- Four direction keys for one thumb on a toy transmitter; each must click alone.
- Datum: pad centre, level with the tops of its switches.
- Four click switches, 8.8 mm from the centre on the x and y axes: 1.6 N, 0.25 mm travel.
- A separate centre key, with a flange 9.4 mm across, works a fifth switch in the middle.
- Housing above: four openings between 5.2 and 12.1 mm radius, parted by 1.1 mm webs on the diagonals. Its outer face is at z 4.7.
- Inside, the housing has a land 14 mm across at z 1.7. Round that is a recess 27.2 mm across at z 2.05.
- Switch heights vary by a few tenths of a millimetre.
- 200,000 a year.

Four loose keys would mean four parts to place and keep in order. Here all four stand on one disc, 26.2 mm across and 1.2 mm thick, which lies on the four switches. Pressing one key tips the disc about the two switches beside it, by 0.25 / 8.8, or 1.6 degrees.

Above the disc there is 0.5 mm to the housing's land. That takes up the switches' tolerance and still keeps the pad in. The recess outside the land lets the far rim rise.

The keys keep 0.25 mm from their openings and stand 0.7 mm proud, so the thumb finds them. They are hollow, with walls of about 1.15 mm and a 1.3 mm roof, to keep the tops from sinking as they cool. One rib in each reaches down onto its switch. It is 0.6 mm wide at its foot and 0.7 mm at the roof, or 54% of the roof's thickness, where 50 to 60% is the usual limit. A rib 1.1 mm wide at its foot would be 1.2 mm at the roof, or 93%, and a sink mark would show above it. A 10.1 mm eye lets the centre key move freely.

The pad is moulded in ABS, in one straight pull.

The part in build123d (millimetres):

```python
"""Pad. Four keys on one ring, which lies on their four switches: it presses one, and rocks on the two beside it.
Heights here count from the housing's seam, 11.5 below the tops of the switches."""

import math
from build123d import *

DRAFT = 0.75
TX_HALF = 15
PAD_D = 24.2
PAD_RING = 27.4
PAD_CENTRE = 8.2
PAD_WEB = 1.1
PAD_RISE = 1.2
PAD_PLAY = 0.25
PAD_SWITCH_R = 8.8
PAD_EYE = 10.1
TX_BOARD_TOP = 0.5
TACT_H = 11
UP = (Align.CENTER, Align.CENTER, Align.MIN)
CUT = Mode.SUBTRACT


def level(z):
    return Plane.XY.offset(z)


def pin(d, z0, z1, mode=Mode.ADD, draft=DRAFT):
    """A round boss or hole, d across at z0, that narrows toward z1 by the draft (and widens if that is negative)."""
    r0, r1 = d / 2, d / 2 - abs(z1 - z0) * math.tan(math.radians(draft))
    with Locations((0, 0, min(z0, z1))):
        if draft:
            Cone(*((r0, r1) if z0 < z1 else (r1, r0)), abs(z1 - z0), align=UP, mode=mode)
        else:
            Cylinder(r0, abs(z1 - z0), align=UP, mode=mode)


def slab(w, l, z0, z1, at=(0, 0), corner=0.0, mode=Mode.ADD, draft=DRAFT):
    """A rib, box or pocket, w by l at z0, that narrows toward z1 by the draft."""
    with BuildSketch(level(z0), mode=Mode.PRIVATE) as plan:
        with Locations(at):
            RectangleRounded(w, l, corner) if corner else Rectangle(w, l)
    extrude(plan.sketch, z1 - z0, taper=draft, mode=mode)


def pad_keys(play, corner=0.45):
    """Four segments, smaller than their openings by the play."""
    with BuildSketch(mode=Mode.PRIVATE) as keys:
        Circle(PAD_D / 2 - play)
        Circle(PAD_CENTRE / 2 + PAD_WEB + play, mode=CUT)
        for turn in (-45, 45):
            Rectangle(PAD_RING, PAD_WEB + 2 * play, rotation=turn, mode=CUT)
        if corner:
            fillet(keys.vertices(), corner)
    return keys.sketch


under, top, disc, lean = TX_BOARD_TOP + TACT_H, TX_HALF + PAD_RISE + 0.7, 1.2, 0.08
keys = lambda play, z, corner: [Pos(0, 0, z) * f for f in sorted(pad_keys(play, corner).faces(), key=lambda f: (round(f.center().X / 5), round(f.center().Y / 5)))]
with BuildPart() as pad:
    pin(PAD_D + 2, under, under + disc)
    for foot, face in zip(keys(PAD_PLAY, under + disc, 0.45), keys(PAD_PLAY + lean, top, 0.45)):
        loft([foot, face], ruled=True)
    with BuildPart(mode=CUT):  # the keys are hollow, but for the ribs that press the switches
        for mouth, floor in zip(keys(PAD_PLAY + 1.15, under, 0), keys(PAD_PLAY + 1.15 + lean, top - 1.3, 0)):
            loft([mouth, floor], ruled=True)
        for x, y in ((1, 0), (0, 1), (-1, 0), (0, -1)):
            slab(0.6 + 6 * abs(x), 0.6 + 6 * abs(y), under, top, (x * PAD_SWITCH_R, y * PAD_SWITCH_R), mode=CUT, draft=-DRAFT)  # thin, so that the roof doesn't sink above them
    pin(PAD_EYE, under, under + disc, CUT, 0)

result = pad.part
```
